When a harvester head runs a stem backwards, butts and limb stubs can strike the flat end of its frame. One panel of that 12 mm end plate spans 248 mm between two side plates and needs strengthening.

Measured from the head's middle and the stem's contact line:
- The panel lies between side plates whose tabs come through the end plate at x = ±124 to ±134, z 22 to 126, and stand 3 mm proud.
- Below it, a fixed blade on the same face reaches up to z = 18.
- At the upper right, near (118, 104), the saw's cylinder crosses with its underside 8.5 mm off the face.
- Take the blow as 37 kN, spread over the panel's width.
- 60 a year; the face is exposed to bark, mud and ice.

Making the whole end plate thicker would add weight where it does nothing, so only the panel gets a second layer: a 236 × 70 mm patch of 5 mm S355, welded round its edge.

Taken as a 70 mm strip over 248 mm, the panel bends with 37,000 × 248 / 8 = 1.15 million Nmm. With 12 mm alone that gives 683 MPa; with 17 mm acting together, 340 MPa, just under the steel's 355. The plate round the strip and the ribs behind it help further.

The saw's cylinder limits the thickness: 5 mm leaves 3.5 mm under it. The patch stops 6 mm short of the side plates' tabs and 10 mm above the fixed blade, which leaves room for the welds. Its corners have a 5 mm radius, so that the weld can run round without stopping. Laser cutting finishes the part.

The part in build123d (millimetres):

```python
"""Doubler, drawn flat: X runs across the head, Y is the head's z, and Z starts on the end plate's face and points away from it."""

import math
from build123d import *

DOUBLER_HALF, DOUBLER_Z, DOUBLER_T = 118, (28, 98), 5


def rounded_path(corners, closed=False):
    """Lines and arcs along corners (x, y) or (x, y, radius)."""
    points, stops = [Vector(c[0], c[1]) for c in corners], []
    for k, (corner, p) in enumerate(zip(corners, points)):
        if len(corner) < 3 or not corner[2] or not closed and k in (0, len(points) - 1):
            stops.append((p, None, p))
            continue
        back, on = (points[k - 1] - p).normalized(), (points[(k + 1) % len(points)] - p).normalized()
        half = math.radians(back.get_angle(on)) / 2
        reach = corner[2] / math.tan(half)
        stops.append((p + back * reach, p + (back + on).normalized() * corner[2] * (1 / math.sin(half) - 1), p + on * reach))
    edges = []
    for (start, middle, end), after in zip(stops, stops[1:] + [stops[0] if closed else None]):
        if middle is not None:
            edges.append(Edge.make_three_point_arc(start, middle, end))
        if after and (after[0] - end).length > 1e-6:
            edges.append(Edge.make_line(end, after[0]))
    return edges


def upright(edges):
    face = Face(Wire(edges))
    return face if face.normal_at().Z > 0 else -face


def outline(corners):
    """A polygon with rounded corners."""
    return upright(rounded_path(corners, closed=True))


def window(x0, x1, y0, y1, r=0):
    return outline([(x0, y0, r), (x1, y0, r), (x1, y1, r), (x0, y1, r)])


with BuildPart() as plate:
    with BuildSketch():
        add(window(-DOUBLER_HALF, DOUBLER_HALF, *DOUBLER_Z, 5))
    extrude(amount=DOUBLER_T)

result = plate.part
```
